The rear half of the robot's base needs a cover that pulls off rearward for service. Datum: floor, midway between the wheels; y rearward.

- Front cover: ends at y 58 (at z 218), leaning 1°; there 422 wide at z 30, narrowing 1° upward.
- Fixing faces: y 244 at z 30, leaning forward 1°; M4 threads at (x ±100, z 168) and (±49, 68).
- Deck: top at z 186, to support the cover.
- Connector half: seat z 183, holes at (±19, y 206.5).
- Rear-wall fittings: charging contacts, x ±39, z 56 to 79; 8 mm jack and switch, (±115, 120); rocker 22 × 19, (0, 120); 13 mm ultrasonic heads, (±70, 120).
- Rubber bumper, 8 × 20, bonded round the rear at z 32 to 52; lead at (−60, 46).

Casters sweep 56 radius about (±143, 185). A scanner hangs down to z 206. Expect trolley knocks. 3,000 a year.

This is a large visible shell that gets knocked, so I mould it in PC-ABS, tougher than plain ABS, with a 3 mm wall. It is moulded upright, and its 1° lean is the draft, which also matches the fixing faces.

The top lies at z 195, 11 mm under the scanner. Four ribs, 6 mm high, hang from it and rest on the deck, so a hand near them hardly bends it. Midway between the front two, 330 mm apart, the free front edge still gives under a hand, but the deck stops it within 6 mm, which does it no harm. Two bosses beside them hold the connector, which mates as the shell slides on.

All openings are in the rear wall and point level rearward, so a single slide forms them: an 84 × 28 mm window for the contacts, the switch and sensor holes, the bumper's lead, and four 4.5 mm screw holes. No screw is needed in the sides, and the shell comes straight off.

The rear corners are rounded to 68 mm, which still clears the casters. A 0.6 mm seam separates it from the front cover.

The model, in CadQuery:

```python
"""Rear shell; z = 0 at its lower edge, 30 above the floor. Slides off rearward once the four screws in its rear wall are out."""

import math
import cadquery as cq


def tan(degrees):
    return math.tan(math.radians(degrees))


SIDES = (1, -1)  # right, left
DRAFT, EDGE_DRAFT = 1, 0.6  # moulded walls and edges lean by this
WALL = 3
CLEAR = {3: 3.4, 4: 4.5, 5: 5.5, 6: 6.6, 8: 9}  # clearance holes
PILOT = {2.9: 2.3, 3.5: 2.8, 4.2: 3.3}  # holes for thread-forming screws
SKIRT_Z = 30
BASE_HALF_L, BASE_HALF_W, BASE_END_HALF_W, BASE_R = 247, 211, 201, 68
BASE_EDGE_R = 5
FRONT_SLOT_Z, REAR_SLOT_Z = 218, 195
SPLIT_Y, SEAM = 58, 0.6
TAIL_RIBS = [(s * x, y) for s in SIDES for x, y in ((165, 120), (100, 195))]  # they rest on the deck
SHELL_SCREWS, SKIRT_SCREWS = [(s * 100, 168) for s in SIDES], [(s * 49, 68) for s in SIDES]  # in the rear wall
CONTACT_WINDOW, CONTACT_WINDOW_Z = (84, 28), 68
BUMPER_LEAD = (60, 46)
PORT_HOLES, PORT_HOLE_D = [(-s * 115, 120) for s in SIDES], 8.2
RELEASE_AT, RELEASE = (0, 120), (22, 19, 15)
SONAR_D = 13
REAR_SONARS = [(s * 70, 120) for s in SIDES]
PLATE_T = 3
DECK_Z = 183
DECK_TOP = DECK_Z + PLATE_T
COUPLER_HOLES = [(s * 19, 16) for s in SIDES]
REAR_COUPLER, COUPLER_GAP = (0, 190), 0.5


def base_body(top, inset=0):
    """The base's outer form, or the room that lies inset within it."""
    # the side arcs leave the straight sides tangentially
    half_angle = math.atan2(BASE_HALF_W - BASE_END_HALF_W, BASE_HALF_L - SPLIT_Y)
    radius = (BASE_HALF_L - SPLIT_Y) / math.sin(2 * half_angle)
    mid_x = BASE_HALF_W - radius * (1 - math.cos(half_angle))
    mid_y = SPLIT_Y + radius * math.sin(half_angle)
    plan = (
        cq.Workplane("XY")
        .moveTo(BASE_HALF_W, -SPLIT_Y)
        .lineTo(BASE_HALF_W, SPLIT_Y)
        .threePointArc((mid_x, mid_y), (BASE_END_HALF_W, BASE_HALF_L))
        .lineTo(-BASE_END_HALF_W, BASE_HALF_L)
        .threePointArc((-mid_x, mid_y), (-BASE_HALF_W, SPLIT_Y))
        .lineTo(-BASE_HALF_W, -SPLIT_Y)
        .threePointArc((-mid_x, -mid_y), (-BASE_END_HALF_W, -BASE_HALF_L))
        .lineTo(BASE_END_HALF_W, -BASE_HALF_L)
        .threePointArc((mid_x, -mid_y), (BASE_HALF_W, -SPLIT_Y))
        .close()
        .val()
    )
    plan = plan.fillet2D(BASE_R, [v for v in plan.Vertices() if abs(v.Y) > SPLIT_Y + 1])
    if inset:
        plan = plan.offset2D(-inset)[0]
    return (
        cq.Workplane("XY")
        .add(plan)
        .toPending()
        .extrude(top - SKIRT_Z - inset, taper=DRAFT)
        .faces(">Z")
        .edges()
        .fillet(BASE_EDGE_R - inset)
    )


def behind_split(shift=0):
    """The space behind the leaning plane between the two base shells."""
    plane = cq.Plane((0, SPLIT_Y + shift, FRONT_SLOT_Z - SKIRT_Z), (1, 0, 0), (0, 1, tan(DRAFT)))
    return cq.Workplane(plane).rect(500, 500).extrude(250)


def rear_window(width, height, radius, x, z):
    """A rounded cutter through the rear wall."""
    return (
        cq.Workplane("XZ", origin=(x, BASE_HALF_L + 13, z - SKIRT_Z))
        .rect(width, height)
        .extrude(20)
        .edges("|Y")
        .fillet(radius)
    )


def level_holes(centres, d):
    """Round cutters through the leaning rear wall, level, as a slide draws them; centres are seen from the rear, along the wall."""
    spots = [(-u, (v - SKIRT_Z) * math.cos(math.radians(DRAFT))) for u, v in centres]
    return cq.Workplane("XZ", origin=(0, BASE_HALF_L + 13, 0)).pushPoints(spots).circle(d / 2).extrude(20)


part = base_body(REAR_SLOT_Z).cut(base_body(REAR_SLOT_Z, WALL)).intersect(behind_split(SEAM))

# All that the rear shell's slide forms; the charging contacts look out through the window.
part = (
    part.cut(rear_window(*CONTACT_WINDOW, 3, 0, CONTACT_WINDOW_Z))
    .cut(rear_window(RELEASE[0] + 0.3, RELEASE[1] + 0.3, 0.3, *RELEASE_AT))
    .cut(level_holes(REAR_SONARS, SONAR_D))
    .cut(level_holes(PORT_HOLES, PORT_HOLE_D))
    .cut(level_holes(SHELL_SCREWS + SKIRT_SCREWS + [BUMPER_LEAD], CLEAR[4]))
)

# What hangs under the shell's top: ribs that rest on the deck, and the bosses of its plug.
ceiling = cq.Plane((0, 0, REAR_SLOT_Z - WALL - SKIRT_Z), (1, 0, 0), (0, 0, -1))  # its y runs forward
boss_length = REAR_SLOT_Z - WALL - DECK_Z
bosses = [(REAR_COUPLER[0] + x, REAR_COUPLER[1] + COUPLER_GAP + y) for x, y in COUPLER_HOLES]

ribs = (
    cq.Workplane(ceiling)
    .pushPoints([(x, -y) for x, y in TAIL_RIBS])
    .slot2D(40, 1.8, 90)
    .extrude(REAR_SLOT_Z - WALL - DECK_TOP, taper=EDGE_DRAFT)
)
pins = (
    cq.Workplane(ceiling)
    .pushPoints([(x, -y) for x, y in bosses])
    .circle(6.4 / 2)
    .extrude(boss_length, taper=DRAFT)
)
# Cored holes for thread-forming screws
pilots = (
    cq.Workplane("XY", origin=(0, 0, DECK_Z - SKIRT_Z))
    .pushPoints(bosses)
    .circle((PILOT[2.9] + 0.1) / 2)
    .extrude(boss_length, taper=EDGE_DRAFT)
)

result = part.union(ribs).union(pins).cut(pilots)
```
